Two arms that hold the outer ends of bobbins slide along this fixed piece on a thread winder. From the machine's middle, walls 9.5 mm thick with 10 mm bores hold it at x ±91, each with an M5 screw. The arms' hubs are 23 long, bored 10, and work at x −227 and 217. They need room to adjust, and an M6 screw must bring each back to the same angle every time. Each bears 23 N of thrust, 53 mm off the axis. A belt loops round the piece up to x 117, and the right hub mustn't touch it. Between the walls a rocker's two eyes turn on it, and a 10.3 mm fork slides along it. All screws come from one direction. 300 a year.

The thrust makes a moment of 23 × 53 = 1220 N·mm, about 15 MPa in a 10 mm bar, so the diameter that the bores ask for is strong enough. I take 42CrMo4 bar, ground to 9.96; it is harder than plain bar, so the screws' tips mark it less.

A flat, 4 mm from the axis, gives the arms their angle: the screw pulls each hub round until it bears squarely. As all screws come from one side, the flats lie in one line and are milled in one clamping.

Between x 100 and 126 on each side the bar stays round. An arm's screw runs up against the end of this land with its own axis at x 129, which stops the right hub at 117.5, just short of the belt. The land stands only 0.98 mm above the flat and the screw rises 1 mm a turn, so it may be slackened by half a turn at most: after a full turn it passes over the land, and the hub can reach the belt. The bar is 530 long, from −283 to 247, which leaves length beyond both hubs for adjustment. Chamfers of 1.5 mm lead it through the row of bores.

The model, in OpenSCAD:

```openscad
// Front bar. It lies along z, which is the brief's x, from the machine's middle; its flats face x.

$fn = 96;

PLAY = 0.04;  // running fits; it comes off the shaft
EDGE = 0.5;  // chamfer on turned edges
FRONT_BAR_D = 10;
MIDDLE = -18;  // of the bar's length, from the machine's middle
FRONT_BAR_L = 530;
BAR_FLAT = 4;
BAR_LANDS = [100, 126];

BAR_ENDS = [MIDDLE - FRONT_BAR_L / 2, MIDDLE + FRONT_BAR_L / 2];
BAR_FLATS = [
    [BAR_ENDS[0], -BAR_LANDS[1]],
    [-BAR_LANDS[0], BAR_LANDS[0]],
    [BAR_LANDS[1], BAR_ENDS[1]]
];

// A flat on the x side of a shaft.
module flat(at, z0, z1) {
    translate([at, -10, z0])
        cube([5, 20, z1 - z0]);
}

// A turned bar with both ends chamfered.
module shaft(d, l, chamfer) {
    r = d / 2;
    rotate_extrude()
        polygon([
            [0, 0],
            [r - chamfer, 0],
            [r, chamfer],
            [r, l - chamfer],
            [r - chamfer, l],
            [0, l]
        ]);
}

module bar() {
    difference() {
        translate([0, 0, BAR_ENDS[0]])
            shaft(FRONT_BAR_D - PLAY, FRONT_BAR_L, 3 * EDGE);
        for (z = BAR_FLATS)
            flat(BAR_FLAT, z[0], z[1]);
    }
}

bar();
```
